A cooling fan is driven by a small motor whose shaft points down. The part wanted joins the fan's disc to that shaft. Heights are from the disc's upper face.

- Shaft: 4 mm diameter, plain; it ends 5 mm below the datum.
- Fan disc: 1 mm aluminium 5052, 36 mm in diameter, with an 8.2 mm centre hole.
- The motor's bearing boss is 21 mm above the datum. Two motor studs, 38 mm apart, reach down to 10 mm above it.
- Speed up to 3,000 rpm; torque about 7 mNm, always in one direction.
- The fan must come off the shaft for motor replacement, but never off the hub.
- Warm, dry air. One per unit, 2,000 units a year.

Seven mNm at a 2 mm shaft radius is only 3.5 N, so a set screw on a plain shaft is enough and lets the fan come off. The permanent joint, to the disc, is riveted.

I turn the hub from 14 mm aluminium 5052 bar, the disc's own alloy, which avoids a galvanic pair. The body is 10 mm long and sits above the disc, well short of the bearing boss. Its bore is reamed to 4.03 mm, because play on the shaft would become imbalance at 3,000 rpm.

An 8 mm spigot passes through the disc and is spread into a head 9.5 mm across and 0.8 mm thick. That head clamps the disc against the 14 mm shoulder.

The M4 cross hole is halfway up the body. The wall there is 7 − 2 = 5 mm, so a 5 mm set screw lies flush and adds little imbalance.

The part in CadQuery (millimetres):

```python
"""Fan hub, drawn upside down: its shoulder is z = 0, on the disc's upper face, and +z points down. The spigot is riveted over the disc."""

import cadquery as cq

T = 1
HUB_D, HUB_L, HUB_SPIGOT, HUB_RIVET, HUB_RIVET_H, HUB_BORE = 14, 10, 8, 9.5, 0.8, 4.03
HUB_SPIGOT_L = 2.2  # before it is riveted
riveted = True

hub = (
    cq.Workplane("XY")
    .circle(HUB_D / 2)
    .extrude(-HUB_L)
    .faces(">Z")
    .workplane()
    .circle(HUB_SPIGOT / 2)
    .extrude(T if riveted else HUB_SPIGOT_L)
)
if riveted:
    hub = hub.faces(">Z").workplane().circle(HUB_RIVET / 2).extrude(HUB_RIVET_H)
hub = hub.faces(">Z").workplane().hole(HUB_BORE)

# tapped M4 for the set screw
set_screw = (
    cq.Workplane("YZ", origin=(0, 0, -HUB_L / 2))
    .circle(2)
    .extrude(HUB_D, both=True)
)

result = hub.cut(set_screw)
```
